Four planets turn in the fastest gear stage of a conveyor drum motor, and we need 80,000 of them a year. Each runs at about 1,040 rpm on a hardened steel pin 6 mm across, in oil that warms by 60 K.

The pin stands on a carrier boss 12 mm across and has a head 9 mm across, 10.4 mm above the boss. A rib on the carrier passes under the planet, 1 mm lower than the boss.

The pin is 30 mm from the gearbox axis. There the planet meshes with a steel pinion of 20 teeth and, from 1.2 to 9.2 mm above the boss, with a glass-filled nylon ring of 60 teeth. Both have module 1.5 and 20°, without taper.

A jammed belt puts 19 N on each mesh and 38 N on the pin. The drum works beside people at checkouts, so noise matters, and it has to last 20,000 h.

Acetal runs quietly against both steel and glass-filled nylon, and slides well on a steel pin. Moulded, the planet needs no cutting. Twenty teeth fit the 30 mm centre distance. Over an 8 mm face a jam gives 19 / (8 x 1.5) x a form factor of about 3, or 5 MPa.

A solid disc would shrink unevenly and spoil the teeth. So it is cored from both sides to a 2.5 mm web, with about 2.5 mm in rim and hub too.

The hub is 10 mm long and stands 1 mm proud of the teeth on each side, so only its small end faces rub on boss and head, with 0.4 mm of play in all. The bore is 6.2 mm in the middle and 6.3 mm at the ends. That gives it draft both ways, and lets the planet tilt slightly until its teeth lie in line.

Three 2 mm posts on the web take the gates, which would otherwise mark the running faces. They stand outside the boss and above the rib.

The part in FreeCAD (millimetres):

```python
"""Planet. z = 0 is the lower face of the teeth, 1.2 mm above the carrier's boss."""

import FreeCAD as App
import Part
from FreeCAD import Vector
from math import acos, cos, degrees, pi, radians, sin, tan

MODULE = 1.5
PRESSURE = 20
BACKLASH = 0.2
PLANET_Z = 20
PLANET_W = 8
PLANET_HUB = 10
GATE_POSTS = 3
GATE_POST_D = 2
GATE_POST_AT = 8
PIN_D = 6
RUN = 0.2
HUB_OUT = (PLANET_HUB - PLANET_W) / 2


def polar(radius, angle):
    return Vector(radius * cos(radians(angle)), radius * sin(radians(angle)), 0)


def double_cone(end_r, mid_r, at):
    """A solid as long as the hub, its radius going from end_r at both ends to mid_r halfway."""
    half = PLANET_HUB / 2
    lower = Part.makeCone(end_r, mid_r, half, at)
    upper = Part.makeCone(mid_r, end_r, half, at + Vector(0, 0, half))
    return lower.fuse(upper)


def gear(teeth):
    """Involute teeth with round roots, the first on +x."""
    angle, pitch_r = radians(PRESSURE), MODULE * teeth / 2
    base = pitch_r * cos(angle)
    thick = MODULE * pi / 2 - BACKLASH / 2
    root, tip = pitch_r - 1.25 * MODULE, pitch_r + MODULE
    low = max(base, root + 0.3 * MODULE)

    def flank(r, middle, side):
        roll = acos(base / r)
        return polar(r, middle + side * degrees(thick / 2 / pitch_r + tan(angle) - angle - tan(roll) + roll))

    step, mid = 360 / teeth, (2 * low + tip) / 3
    outline = []
    for a in [k * step for k in range(teeth)]:
        outline += [
            Part.Arc(*[flank(r, a, -1) for r in (low, mid, tip)]).toShape(),
            Part.Arc(flank(tip, a, -1), polar(tip, a), flank(tip, a, 1)).toShape(),
            Part.Arc(*[flank(r, a, 1) for r in (tip, mid, low)]).toShape(),
            Part.Arc(flank(low, a, 1), polar(root, a + step / 2), flank(low, a + step, -1)).toShape(),
        ]
    return Part.Face(Part.Wire(outline))


planet = gear(PLANET_Z).extrude(Vector(0, 0, PLANET_W))
width = PLANET_W
hub_at = Vector(0, 0, -HUB_OUT)

bore, hub, rim, deep = (PIN_D + RUN) / 2, PIN_D / 2 + 2.5, MODULE * (PLANET_Z / 2 - 1.25) - 2.5, (width - 2.5) / 2

# a recess in each face leaves the web, with the hub standing out of it
for face, inward in ((0, Vector(0, 0, 1)), (width, Vector(0, 0, -1))):
    at = Vector(0, 0, face)
    planet = planet.cut(Part.makeCone(rim, rim - 0.2, deep, at, inward))
    planet = planet.fuse(Part.makeCone(hub, hub + 0.2, deep + HUB_OUT, at - inward * HUB_OUT, inward))
planet = planet.removeSplitter()

# round the recess floors into the rim and the hub
floor_edges = [
    e for e in planet.Edges
    if any(abs(e.BoundBox.ZMin - z) < 1e-3 and abs(e.BoundBox.ZMax - z) < 1e-3 for z in (deep, width - deep))
]
planet = planet.makeFillet(0.6, floor_edges)

planet = planet.cut(double_cone(bore + 0.05, bore, hub_at))

# posts on the web keep the gates off the hub's thrust faces
for k in range(GATE_POSTS):
    at = hub_at + polar(GATE_POST_AT, k * 360 / GATE_POSTS)
    planet = planet.fuse(double_cone(GATE_POST_D / 2, GATE_POST_D / 2 + 0.1, at))

result = planet.removeSplitter()
Part.show(result)
```
